The rear of a carrier's right track frame is open to mud and stones and needs closing, 60 times a year. Taking x forward from the machine's middle, y as the distance to the right and z up from the floor, the frame's two walls end at x −428 (y 208) and x −340 (y 360), the hull's side lies at y 168, and the frame is to be closed from z 95 to the top of its roof at 300. A side cover begins at x −317 with its outer face at y 372, and the closure should carry on its line. Two things turn close by: a roller of 140 mm diameter on an axis at x −300, z 104, whose outer rim lies between y 322 and 342, and a 20 mm thick sprocket centred on x −590, z 190 and y 280, 166 mm in radius.

Joining the ends of the two walls gives a face that slants 30° back toward the hull. That suits the sprocket: its teeth reach x −424, and the slanted sheet passes them with about 23 mm to spare.

The part is one piece of 5 mm S235, laser-cut, folded once and welded to hull, walls and roof. The fold turns a short lip forward at y 372; it ends 2 mm from the side cover and carries on its face.

The roller's outer rim stands out through the slanted plane, up to about z 153 at y 342. An arch in the lower edge therefore rises to z 160. Its outer side is upright at y 352, and its inner side slopes from y 290 at the foot to 312, since the rim reaches less high there. Its upper corners have 8 mm radii. Two M8 holes are tapped at z 197, at y 251 and 338. Nothing is fastened to them: a button-head screw M8x12 closes each against mud, and the holes can be left out together with their screws.

CAD program (CadQuery, mm):

```python
"""Right frame end. Here y runs to the left, so the part lies at negative y; x and z are the brief's."""

import math
import cadquery as cq

UP = (0, 0, 1)
SHEET = 5
PLATE = 8
TRACK_Y = 280
HULL_Y = 168
FRAME_X0 = -340
FRAME_LOW = 95
FRAME_TOP = 292
FRAME_GAP = 144
WALL_OUT = TRACK_Y + FRAME_GAP / 2
COVER_Y = 372
COVER_X0 = -317
END_SLANT, END_SCREW_YS, END_SCREW_Z = 30, (251, 338), 197  # the frame's end runs back toward the hull
ARCH_YS, ARCH_TOP, ARCH_R = (290, 312, 352), 160, 8  # over the first roller: the foot and head of its sloping side, and its upright side


def sin(degrees):
    return math.sin(math.radians(degrees))


def cos(degrees):
    return math.cos(math.radians(degrees))


def tan(degrees):
    return math.tan(math.radians(degrees))


def frame_tail(y):
    """The x at which the inside of the frame's slanted end lies."""
    return FRAME_X0 - (WALL_OUT + PLATE - y) * tan(END_SLANT)


def on_frame_end(y):
    """A point on the outside of the frame's end."""
    return (frame_tail(y) - SHEET / cos(END_SLANT), y)


def make_frame_end():
    """The left one."""
    bend, root = (on_frame_end(y) for y in (COVER_Y, HULL_Y + SHEET * sin(END_SLANT)))
    inner_bend = (bend[0] + SHEET * tan((90 - END_SLANT) / 2), COVER_Y - SHEET)
    inner_root = (root[0] + SHEET * cos(END_SLANT), root[1] - SHEET * sin(END_SLANT))
    height = FRAME_TOP + PLATE - FRAME_LOW
    middle = FRAME_LOW + height / 2
    end = (
        cq.Workplane("XY", origin=(0, 0, FRAME_LOW))
        .polyline([(COVER_X0 - 2, COVER_Y), bend, root, inner_root, inner_bend, (COVER_X0 - 2, COVER_Y - SHEET)])
        .close()
        .extrude(height)
        .edges(cq.selectors.NearestToPointSelector((*bend, middle)))
        .fillet(2 * SHEET)
        .edges(cq.selectors.NearestToPointSelector((*inner_bend, middle)))
        .fillet(SHEET)
    )

    # on the slanted face x runs up and y runs away from the hull, from the bend
    slant = cq.Plane(origin=(*bend, 0), xDir=UP, normal=(-cos(END_SLANT), sin(END_SLANT), 0))
    along = lambda y: (COVER_Y - y) / cos(END_SLANT)
    foot, head, upright = map(along, ARCH_YS)
    arch = (
        cq.Sketch()
        .polygon([(FRAME_LOW, -foot), (ARCH_TOP, -head), (ARCH_TOP, -upright), (FRAME_LOW, -upright), (FRAME_LOW, -foot)])
        .vertices(">X")
        .fillet(ARCH_R)
        .reset()
    )
    screws = (
        cq.Workplane(slant)
        .pushPoints([(END_SCREW_Z, -along(y)) for y in END_SCREW_YS])
        .circle(8 / 2)
        .extrude(SHEET, both=True)
    )
    return end.cut(cq.Workplane(slant).placeSketch(arch).extrude(SHEET, both=True)).cut(screws)


result = make_frame_end().mirror("XZ")
```
